- Holds the two bearings of a belt countershaft that hangs below its mounting plate; 1,500 a year.
- Datum: the plate's underside, z = 0. The plate is 4 thick, with a Ø30 hole and four M4 threads on Ø46.
- Bearings 10 × 22 × 6 at z = 6 to 12 and 22 to 28, with a 10 mm spacer between their outer rings. They go in from above, by hand.
- A Ø13.5 sleeve on the shaft passes through the lower end.
- Belt pulls at peak: 175 N at z = −24.5, and 55 N the opposite way at z = −10.5.
- Hexagon posts, 5 across flats, stand on the plate at (±17, ±26).
- A pulley turns under the plate, its top at z = −4.

Both bearings must line up, so they share one bore, turned in one setting from 6061 bar. The belts' pulls work out at about 420 N on the lower bearing and 300 N on the upper, before preload; a wall of 4 mm round the seat is ample.

The seat is 22.01, so the outer rings slide in. A lip with a 19 mm bore stops the lower ring and clears the sleeve. A groove at z = 28 takes a standard 22 mm circlip over the upper one.

Outside, a 29.96 pilot centres the housing in the plate and ends flush with its underside, away from the pulley. The flange is 56 across and 6 thick. That gives the four screw heads a full seat and just passes between the posts, with under 0.2 mm to spare, so its diameter must not grow.

The part in FreeCAD (millimetres):

```python
"""Bearing cartridge."""

import math
import FreeCAD as App
import Part
from FreeCAD import Vector

CLEAR = {3: 3.4, 4: 4.5, 5: 5.5, 8: 9}


def polar(radius, angle):
    return radius * math.cos(math.radians(angle)), radius * math.sin(math.radians(angle))


def circle_of(count, across, start=0):
    return [polar(across / 2, start + 360 * k / count) for k in range(count)]


LEAD_IN = 0.5
FIT = 0.04
FRAME_40_PILOT, FRAME_40_CIRCLE, FRAME_40_FLANGE = 30, 46, 6  # 40 mm servo flange
DECK = 304
PLATE_THICK = 4
SMALL_SERVO_SPOTS = circle_of(4, FRAME_40_CIRCLE, 45)
COUNTER_Z = 273.5
PINION_HIGH = 11
COUNTER_PULLEY = 15.5
SPACER = (13.5, 10)
BEARING = (10, 22, 6)  # 6900
BEARING_Z = [COUNTER_Z + PINION_HIGH + COUNTER_PULLEY + SPACER[1] + k * (BEARING[2] + SPACER[1]) for k in (0, 1)]
CARTRIDGE_FLANGE, CARTRIDGE_LIP, CARTRIDGE_HIGH, CIRCLIP = 56, 19, 32, (23, 1.1)  # groove DIN 472 for 22
BEARING_PLAY = 0.01  # the outer rings slide into a seat 22 H7


def post(d, z0, z1, spots):
    """Round posts, d across."""
    return [Part.makeCylinder(d / 2, abs(z1 - z0), Vector(x, y, min(z0, z1))) for x, y in spots]


def turn(profile):
    """Revolves (radius, height) corners about Z."""
    points = [Vector(r, 0, z) for r, z in profile]
    face = Part.Face(Part.makePolygon(points + points[:1]))
    return face.revolve(Vector(0, 0, 0), Vector(0, 0, 1), 360)


def cartridge_profile():
    """The countershaft's bearing housing has a 40 mm servo's pilot and screw circle."""
    pilot, flange, seat, lip = (FRAME_40_PILOT - FIT) / 2, CARTRIDGE_FLANGE / 2, (BEARING[1] + BEARING_PLAY) / 2, CARTRIDGE_LIP / 2
    top, floor, groove, e = PLATE_THICK + FRAME_40_FLANGE, BEARING_Z[0] - DECK, BEARING_Z[1] + BEARING[2] - DECK, LEAD_IN
    return [(lip, 0), (pilot - e, 0), (pilot, e), (pilot, PLATE_THICK), (flange, PLATE_THICK), (flange, top - e), (flange - e, top), (pilot, top), (pilot, CARTRIDGE_HIGH - e),
            (pilot - e, CARTRIDGE_HIGH), (seat + e, CARTRIDGE_HIGH), (seat, CARTRIDGE_HIGH - e), (seat, groove + CIRCLIP[1]), (CIRCLIP[0] / 2, groove + CIRCLIP[1]),
            (CIRCLIP[0] / 2, groove), (seat, groove), (seat, floor), (lip, floor)]


cartridge = turn(cartridge_profile())
for hole in post(CLEAR[4], PLATE_THICK + FRAME_40_FLANGE, PLATE_THICK, SMALL_SERVO_SPOTS):
    cartridge = cartridge.cut(hole)

result = cartridge
Part.show(result)
```
